Five million of these a year close the cable entry of an outdoor solar connector. The datum is the housing's shoulder, 18.8 mm across, against which the part must stop. From it an M16 x 1.5 male thread runs back 9.75 mm. On the thread's end sits a collet with a ring 14 mm across and 1.5 mm long, then eight fingers 13.6 mm across, whose heels lie at 18.7 mm and whose ends reach 20.15 mm. In the last three turns the part must push the heels in by 1.5 mm a side. A cable of up to 6.4 mm passes through. Installers start it by hand and finish with a socket, which will be made to suit, at up to 3.5 N m. It must not work loose; flame rating UL 94 V-0.

Three turns advance the nut by 4.5 mm, so a cone that loses 1 mm of radius in 3 mm gives the 1.5 mm of closing. The thread's lead angle is only about 2 degrees, so friction locks it. Glass-filled, flame-retardant PA6 is stiff enough for thread and cone. It is injection moulded over a threaded core that unscrews.

The outside is 18.8 mm across, flush with the shoulder. Twelve flutes, 0.6 mm deep, serve the fingers, and they run out toward the tail so that the cavity draws straight off. The tail tapers and has four ribs and eight V notches for the socket. The notches start on a ramp parallel to the cone, which keeps 0.9 mm of wall over it, measured radially. The exit is 8.8 mm wide and clears the cable. A ring gate there fills the nut evenly and leaves no weld line for the cone's spreading force to open.

The model, in build123d:

```python
"""Gland nut."""

from math import radians, tan
from build123d import *

DRAFT, CORE_DRAFT = 1.5, 0.5
BODY_R = 18.8 / 2
THREAD_R = 16 / 2
THREAD_DEPTH = 0.85
NUT_L = 22.3
BAND_L, GRIP_L, TAIL_X, TAIL_R, END_R = 5.2, 15.3, 16.4, 8.2, 6.3
FLUTES, FLUTE_W, FLUTE_FLOOR, FLUTE_DEPTH = 12, 3.6, 1.4, 0.6
RIBS, RIB_L, RIB_W, RIB_R, RIB_RELIEF = 4, 6.3, 1.8, 7.4, 0.7  # evenly spaced
VEE_X, VEE_R, VEE_H, VEE_W = 15.9, 6.5, 2.6, 4.4
NUT_THREAD_X, NUT_THREAD_L = 0.8, 10
CONE_X, CONE_SLOPE, CONE_WALL, EXIT_R = 14.2, 1 / 3, 0.9, 4.4  # the three turns close the fingers 1.5 a side
RING_R = 7
FINGER_R = 6.8
CLAW_R = 5.1


def lean(length):
    return length * tan(radians(CORE_DRAFT))


def turned(*points):
    """A solid of revolution about X through (x, radius) points."""
    with BuildPart() as solid:
        with BuildSketch():
            Polygon(*points, align=None)
        revolve(axis=Axis.X)
    return solid.part


def drafted(sketch, depth, angle=DRAFT, tip=0):
    """The faces of a sketch extruded along its normal, narrowing by the draft angle; tip rounds their far ends."""
    plane = sketch.workplanes[0]
    prisms = [Solid.extrude(face, plane.z_dir * depth) for face in sketch.sketch.faces()]
    prisms = [prism.draft(prism.faces().filter_by(plane, reverse=True), plane, angle) for prism in prisms]
    return [prism.fillet(tip, prism.edges().group_by(Axis(plane.location))[-1]) if tip else prism for prism in prisms]


def cone(*radii, wall=0):
    """(x, radius) points on the nut's closing cone, or on a wall round it."""
    return [(CONE_X + (FINGER_R - r) / CONE_SLOPE, r + wall) for r in radii]


def nut_core():
    """Thread, closing cone and cable exit."""
    return turned((0, 0), (0, THREAD_R + 0.25), (NUT_THREAD_X, THREAD_R), (NUT_THREAD_L, THREAD_R),
                  (NUT_THREAD_L, THREAD_R - THREAD_DEPTH), *cone(RING_R, EXIT_R + 0.05), (NUT_L, EXIT_R), (NUT_L, 0))


with BuildSketch(Plane.YZ.offset(BAND_L)) as flutes:
    with PolarLocations(BODY_R - FLUTE_DEPTH, FLUTES):
        Polygon((0, FLUTE_FLOOR / 2), (0, -FLUTE_FLOOR / 2), (FLUTE_DEPTH, -FLUTE_W / 2), (FLUTE_DEPTH, FLUTE_W / 2), align=None)
with BuildSketch(Plane.YZ.offset(VEE_X)) as notches:
    for step in range(1, FLUTES // RIBS):
        with PolarLocations(VEE_R, RIBS, step * 360 / FLUTES):
            Polygon((0, 0), (VEE_H, -VEE_W / 2), (VEE_H, VEE_W / 2), align=None)
with BuildSketch(Plane.YZ.offset(VEE_X)) as reliefs:
    with PolarLocations(VEE_R, RIBS):
        Rectangle(VEE_H, RIB_W + 2 * RIB_RELIEF, align=(Align.MIN, Align.CENTER))
with BuildSketch(Plane.YZ.offset(GRIP_L)) as ribs:
    with PolarLocations(RIB_R, RIBS):
        Rectangle(2, RIB_W, align=(Align.MAX, Align.CENTER))
with BuildPart() as nut:
    add(turned((0, 0), (0, BODY_R), (GRIP_L, BODY_R - lean(GRIP_L)), (TAIL_X, TAIL_R), (NUT_L, END_R), (NUT_L, 0)))
    fillet(nut.edges().filter_by(GeomType.CIRCLE).sort_by(Axis.X)[1:], 0.7)
    # Flutes for the hand; notches and ribs for the torque socket
    for cut in (flutes, notches, reliefs):
        add(drafted(cut, NUT_L, -CORE_DRAFT), mode=Mode.SUBTRACT)
    # The notches start on a ramp, which keeps a wall over the cone
    add(turned((0, 0), *cone(FINGER_R, CLAW_R, wall=CONE_WALL), (NUT_L, 0)))
    add(drafted(ribs, RIB_L, tip=0.3))
    add(nut_core(), mode=Mode.SUBTRACT)

result = nut.part
```
